Two chips on a small circuit board give off most of a plug's 0.5 W, and the heat has to cross to the metal lid. The chips' tops lie 1.6 mm below a flat bridge in the lid, 4.4 mm long and 10.2 wide; the board is nominally 1.0 mm thick but varies by 0.1. Nothing else holds the board down on its ledges, so the part between must press on it lightly, whatever its thickness, for years at up to 70 °C. It is fitted to the lid first and must stay there when the lid is turned over, 200,000 times a year.

A soft, ceramic-filled silicone sheet can carry heat and act as the spring at once. I take it 2.0 mm thick, so the 1.6 gap squeezes it by 0.4, or 20%. A thin board still leaves 0.3 mm of squeeze and a thick one gives 0.5, that is 15 to 25%, so it always touches and always presses.

A harder, thinner pad would conduct better, but the same 0.1 mm of variation would then swing the force on the board far more.

In plan it is 4.4 x 8.5 mm, as long as the bridge and wide enough to lie across both chips. One side is self-adhesive and sticks to the lid. It is cut from sheet with a steel-rule die, so it has a single thickness, and the corners are rounded to 0.5.

CAD program (CadQuery, mm):

```python
"""Thermal pad. Stuck in the cover and squeezed on the two fast chips, it holds a board of any thickness down on the base's ledges."""

import cadquery as cq

CARD_Z = 2.25
CARD_T = 1.0
CARD_TOP = CARD_Z + CARD_T
CORNER = 0.5
CHIP_H = 0.9
PAD_X, PAD_W, PAD_T, PAD_SQUEEZE = (26.4, 30.8), 8.5, 2.0, 0.4
PAD_Z = CARD_TOP + CHIP_H - PAD_SQUEEZE

result = (
    cq.Workplane("XY", origin=((PAD_X[0] + PAD_X[1]) / 2, 0, PAD_Z))
    .rect(PAD_X[1] - PAD_X[0], PAD_W)
    .extrude(PAD_T)
    .edges("|Z")
    .fillet(CORNER)
)
```
